A window robot must notice when one of its four corners or its tail passes the edge of a pane. Your part rides on the glass and drops when the glass ends. Heights are from the glass, on its own axis.

- It slides in a fixed sleeve with a bore of 11.3 mm that opens to 12.6 mm above a shoulder at 15.5 mm. A flat face at 20 mm closes the top. From its middle a spigot 5.6 mm across hangs down to 18.5 mm and centres the spring; a 2.9 mm hole runs up through both.
- From its place on the glass it must drop 2.2 mm and rise 0.8 mm, stopped by that shoulder and that face.
- A spring, 7 mm outside and 23 mm long when free, pushes it down from the 20 mm face with about 0.7 N.
- Above the hole, an optical switch has a 3 mm gap from 23 to 26.6 mm, with its beam at about 24.2 mm. The beam must be broken on glass and free when the part is right down.

When the robot backs up, the part must climb onto the pane again. It runs wet, at 5 m/min; 150,000 a year.

Acetal slides well on wet glass and in a plastic bore, and injection moulding makes slider, stop and flag as one piece.

The tip is a ball of 5.4 mm radius. Right out, the pane's edge meets it 2.2 mm up, where the surface still slopes, so it rides back on.

The body grows to 11 mm under a collar of 12.3 × 1.5 mm. The collar lies between 17.7 and 19.2 mm, which gives exactly 2.2 mm down to the shoulder and 0.8 mm up to the face. A flat 5.6 mm from the axis takes the mould's gate, so that its stub stays clear of the sleeve.

An 8 mm bore leaves walls of 1.5 mm, or 1.1 mm at the corner of its floor, and seats the spring 3.5 mm above the glass, squeezed to 16.5 mm. A slim stem rises from that floor to 25.7 mm. On glass it breaks the beam; right down its tip is at 23.5 mm and the beam is free.

The part in CadQuery (millimetres):

```python
"""Plunger. Ball-tipped thimble; its stem is the flag in the optical switch."""

import math
import cadquery as cq

RIB_DRAFT = 0.6  # ribs, bosses and bores
LEAD_IN = 0.4  # chamfer at a bore's mouth
PLUNGER_D = 11
PLUNGER_IN = 0.8
PLUNGER_BORE, PLUNGER_FLOOR, PLUNGER_COLLAR, FLAG_D, FLAG_TOP = 8, 3.5, (12.3, 1.5), 2, 25.7
PLUNGER_FLAT = 5.6  # from the axis; keeps the gate's vestige on the collar off the sleeve
HOLDER_Z = 20


def lean(height, draft=RIB_DRAFT):
    return abs(height) * math.tan(math.radians(draft))


collar_d, collar_t = PLUNGER_COLLAR
top = HOLDER_Z - PLUNGER_IN
ball = PLUNGER_D / 2 - lean(top - collar_t - PLUNGER_D / 2)
bore_r = PLUNGER_BORE / 2
flag_r = FLAG_D / 2

plunger = (
    cq.Workplane("XZ")
    # ball tip, drafted body and collar
    .moveTo(0, 0)
    .threePointArc((ball * math.sqrt(0.5), ball * (1 - math.sqrt(0.5))), (ball, ball))
    .lineTo(PLUNGER_D / 2, top - collar_t)
    .lineTo(collar_d / 2, top - collar_t)
    .lineTo(collar_d / 2, top)
    # lead-in and bore
    .lineTo(bore_r + LEAD_IN, top)
    .lineTo(bore_r, top - LEAD_IN)
    .lineTo(bore_r - lean(LEAD_IN), top - LEAD_IN)
    .lineTo(bore_r - lean(top - PLUNGER_FLOOR), PLUNGER_FLOOR)
    # flag
    .lineTo(flag_r + lean(FLAG_TOP - PLUNGER_FLOOR), PLUNGER_FLOOR)
    .lineTo(flag_r, FLAG_TOP)
    .lineTo(0, FLAG_TOP)
    .close()
    .revolve(360, (0, 0, 0), (0, 1, 0))
)

# flat on the collar
plunger = plunger.cut(
    cq.Workplane("XY", origin=(PLUNGER_FLAT, 0, top - collar_t))
    .box(collar_d - PLUNGER_FLAT, 2 * collar_d, collar_t, centered=(False, True, False))
)

result = plunger
```
